Design the top cover for a robot's turning column, 1,500 a year. The origin is the turning axis on the housing's top face, which is left as cast, with x forward and y left, in mm. M5 threads are at (−152, −100), (−175, −30), (−167, 72), (−80, 148), (55, 140), (62, 60), (62, −58) and (−50, −128). A foam gasket, 2 mm thick when pressed, goes between. A wall stands ahead of x = 71, and a raised box fills the corner beyond x = −32 and y = −72. On the axis a cable harness turns over and needs up to 10 mm above the face within 40 mm of the centre. A motor behind it ends 2 mm below the face. Dust and spatter fall on the cover, and it comes off for greasing.

Only the harness needs height, so the cover is flat sheet with one dome over the axis. The dome rises 14 mm, is 120 mm across at its foot and 84 mm at its top. With the 2 mm of gasket that gives 16 mm above the face, about 6 mm more than the harness needs, so it won't chafe. The dome also stiffens the middle of a sheet about 250 × 310 mm, so 1.5 mm is enough.

DC01 forms well, and the dome's side leans only 38°, so one press stroke makes it. The dome's foot leaves only 4.6 mm of flat sheet to the edge at y = −68 and 6.6 mm at x = 70, too little for the press to hold, and a finished edge would be drawn in there. So the dome is pressed first, in a plain blank about 300 × 360 mm with some 25 mm to spare all round. The outline and the holes are laser-cut afterwards, with the dome hanging down, which spares a cutting tool for this irregular outline.

The edge follows the neighbours: it stops at x = 70 before the wall, and steps in at x = −34 and y = −68 round the raised box. Eight 5.5 mm holes spread the pressure on the foam, which makes up for the unmachined face. The lid is painted.

The part in build123d (millimetres):

```python
"""Turret lid. z = 0 is the sheet's underside, 2 mm above the housing's top face."""

import math
from collections import namedtuple
from build123d import *

LEAD_IN = 0.5
Thread = namedtuple("Thread", "pitch clear head socket sink")  # ISO 261, ISO 273 medium, ISO 4762
METRIC = {3: Thread(0.5, 3.4, 5.5, 2.5, 6.5), 4: Thread(0.7, 4.5, 7, 3, 8), 5: Thread(0.8, 5.5, 8.5, 4, 10), 6: Thread(1, 6.6, 10, 5, 11),
          8: Thread(1.25, 9, 13, 6, 15), 10: Thread(1.5, 11, 16, 8, 18), 12: Thread(1.75, 13.5, 18, 10, 20), 16: Thread(2, 18, 24, 14, 34)}


def way(side):
    return Vector(*[(side[-1] == axis) * (-1 if side[0] == "-" else 1) for axis in "XYZ"])


def level(side, value):
    """The plane square to an axis. Its coordinates are the other two, in the order x, y, z."""
    plane = {"X": Plane.YZ, "Y": Plane.XZ, "Z": Plane.XY}[side[-1]]
    return Plane(way(side[-1]) * value, plane.x_dir, plane.z_dir)


def on(side, value, at=(0, 0)):
    """A place on that plane with its z toward the side."""
    plane = level(side, value)
    return Plane(plane.from_local_coords(at), plane.x_dir, way(side)).location


def polar(radius, angle, at=(0, 0)):
    return at[0] + radius * math.cos(math.radians(angle)), at[1] + radius * math.sin(math.radians(angle))


def circle(d, at=(0, 0)):
    """An outline is a belt laid anticlockwise round circles (a, b, radius); a negative radius is a hollow."""
    return [(*at, d / 2)]


def corners(*points):
    """The outline through anticlockwise corners (a, b, radius)."""
    outline = []
    for before, (a, b, radius), after in zip(points[-1:] + points[:-1], points, points[1:] + points[:1]):
        back, ahead = ((Vector(p[:2]) - Vector(a, b)).normalized() for p in (before, after))
        centre = Vector(a, b) + (back + ahead) * (radius / back.cross(ahead).length)
        outline.append((centre.X, centre.Y, math.copysign(radius, ahead.cross(back).Z)))
    return outline


def inset(outline, by):
    return [(a, b, radius - by) for a, b, radius in outline]


def sketch(outline, side="Z", value=0):
    pairs = zip(outline, outline[1:] + outline[:1])
    with BuildSketch(level(side, value)) as face:
        if len(outline) == 1:
            with Locations(outline[0][:2]):
                Circle(outline[0][2])
        else:
            leave = [math.degrees(math.atan2(q[1] - p[1], q[0] - p[0]) - math.acos((p[2] - q[2]) / math.dist(p[:2], q[:2]))) for p, q in pairs]
            with BuildLine():
                for k, (*centre, radius) in enumerate(outline):
                    Line(polar(outline[k - 1][2], leave[k - 1], outline[k - 1]), polar(radius, leave[k - 1], centre))
                    if radius:
                        turn = (leave[k] - leave[k - 1]) % math.copysign(360, radius)
                        ThreePointArc(*[polar(radius, leave[k - 1] + turn * share, centre) for share in (0, 0.5, 1)])
            make_face()
    return face.sketch.face()


def slab(axis, start, end, outline, draft=0, edge=0, heel=0):
    """An outline extruded along an axis, drafted toward its end; edge rounds the end, heel the start."""
    with BuildPart() as body:
        if draft:
            loft([sketch(outline, axis, start), sketch(inset(outline, abs(end - start) * math.tan(math.radians(draft))), axis, end)], ruled=True)
        else:
            extrude(sketch(outline, axis, start), abs(end - start), dir=way(axis[-1]) * (end - start))
        for value, radius in ((end, edge), (start, heel)):
            if radius:
                fillet([e for e in body.edges() if abs((e @ 0.5).dot(way(axis[-1])) - value) < 0.001], radius)
    return body.part


def pad(*sizes, **more):
    add(slab(*sizes, **more))


def hollow(*sizes, **more):
    add(slab(*sizes, **more), mode=Mode.SUBTRACT)


def lathe(outer, inner=(), start=0, chamfer=0.3):
    """The half section (radius, z) of a round piece from steps (diameter, up to z), or (diameter, up to z, end diameter) for a taper."""
    def side(steps):
        points, z = [], start
        for d, top, *taper in steps:
            points, z = points + [(d / 2, z), ((taper or [d])[0] / 2, top)], top
        return list(dict.fromkeys(points))

    points, section = side(outer) + side(inner or [(0, outer[-1][1])])[::-1], []
    for before, here, after in zip(points[-1:] + points[:-1], points, points[1:] + points[:1]):
        back, ahead = Vector(before) - Vector(here), Vector(after) - Vector(here)
        broken = chamfer and here[0] and ahead.cross(back).Z > 0 and not back.dot(ahead) and min(back.length, ahead.length) > 2 * chamfer
        section += [tuple(Vector(here) + v.normalized() * chamfer)[:2] for v in (back, ahead)] if broken else [here]
    return section


def turn(section, mode=Mode.ADD):
    revolve(sketch([(r, z, 0) for r, z in section], "Y"), Axis.Z, mode=mode)


Pocket = namedtuple("Pocket", "name side top floor outline fit island", defaults=(False, 0))


def pitch_of(holes):
    return holes.fine or METRIC[holes.d].pitch


def pilot(holes):
    """Diameter and depth of the drill, which a tap or reamer may follow."""
    if holes.kind in ("drill", "blind", "flat"):
        return holes.d, holes.depth
    if holes.kind in ("pin", "ream"):
        return holes.d - 0.2, holes.depth + (holes.kind == "ream")
    pitch = pitch_of(holes)
    return round(holes.d - pitch + 0.01, 1), holes.depth + 2 * pitch * (holes.kind == "tap")


def cutter(cut):
    with BuildPart() as tool:
        if isinstance(cut, Pocket):
            if cut.fit and not cut.island:
                depth, d = abs(cut.top - cut.floor), 2 * cut.outline[0][2]
                turn(lathe([(d, -LEAD_IN), (d, 0, d + 2 * LEAD_IN)], start=-depth, chamfer=0))
                return [on(cut.side, cut.top, cut.outline[0][:2]) * tool.part]
            pad(cut.side, cut.floor, cut.top, cut.outline)
            if cut.island:
                hollow(cut.side, cut.floor, cut.top, circle(cut.island, cut.outline[0][:2]))
            return [tool.part]
        steps, start = [(cut.d, 0)], -cut.depth
        if cut.kind in ("blind", "pin", "tap", "ream"):
            d, depth = pilot(cut)
            steps, start = [(0, -depth, d), (d, -cut.depth), *steps], -depth - d / 2 * math.tan(math.radians(31 if cut.kind == "pin" else 20))
        turn(list(dict.fromkeys(lathe(steps, start=start, chamfer=0))))
    return [cut.frame * on(cut.side, cut.top, at) * tool.part for at in cut.spots]


def machine(cuts):
    for side in dict.fromkeys(cut.side for cut in cuts):
        add([tool for cut in cuts if cut.side == side for tool in cutter(cut)], mode=Mode.SUBTRACT)


LID_SCREWS = [(-152, -100), (-175, -30), (-167, 72), (-80, 148), (55, 140), (62, 60), (62, -58), (-50, -128)]
LID = corners((-182, -66, 60), (-162, -109, 11), (-96, -109, 6), (-74, -142, 8), (-34, -142, 6), (-34, -68, 6), (70, -68, 8), (70, 148, 12), (56, 169, 40),
              (-92, 165, 89), (-182, 66, 79))
Flat = namedtuple("Flat", "outline thickness windows taps", defaults=([],))


def bolted(spots, size):
    return [circle(METRIC[size].clear, at) for at in spots]


TURRET_LID, DOME_D, DOME_TOP_D, DOME_HEIGHT = Flat(LID, 1.5, bolted(LID_SCREWS, 5)), 120, 84, 14


def flat_piece(flat):
    with BuildPart() as piece:
        pad("Z", 0, flat.thickness, flat.outline)
        extrude([sketch(window) for window in flat.windows], flat.thickness, dir=(0, 0, 1), mode=Mode.SUBTRACT)
        machine(flat.taps)
    return piece.part


def dome(lift):
    """All that lies under the lid's dome, a lift away from its underside."""
    out = lift * math.tan(math.atan2(2 * DOME_HEIGHT, DOME_D - DOME_TOP_D) / 2)
    with BuildPart() as body:
        revolve(sketch(corners((0, -20, 0), (230, -20, 0), (230, lift, 0), (DOME_D / 2 + out, lift, 10 - lift),
                               (DOME_TOP_D / 2 + out, DOME_HEIGHT + lift, 14 + lift), (0, DOME_HEIGHT + lift, 0)), "Y"), Axis.Z)
    return body.part


with BuildPart() as piece:
    add(flat_piece(TURRET_LID._replace(thickness=2 * DOME_HEIGHT)))
    add(dome(TURRET_LID.thickness), mode=Mode.INTERSECT)
    add(dome(0), mode=Mode.SUBTRACT)

result = piece.part
```
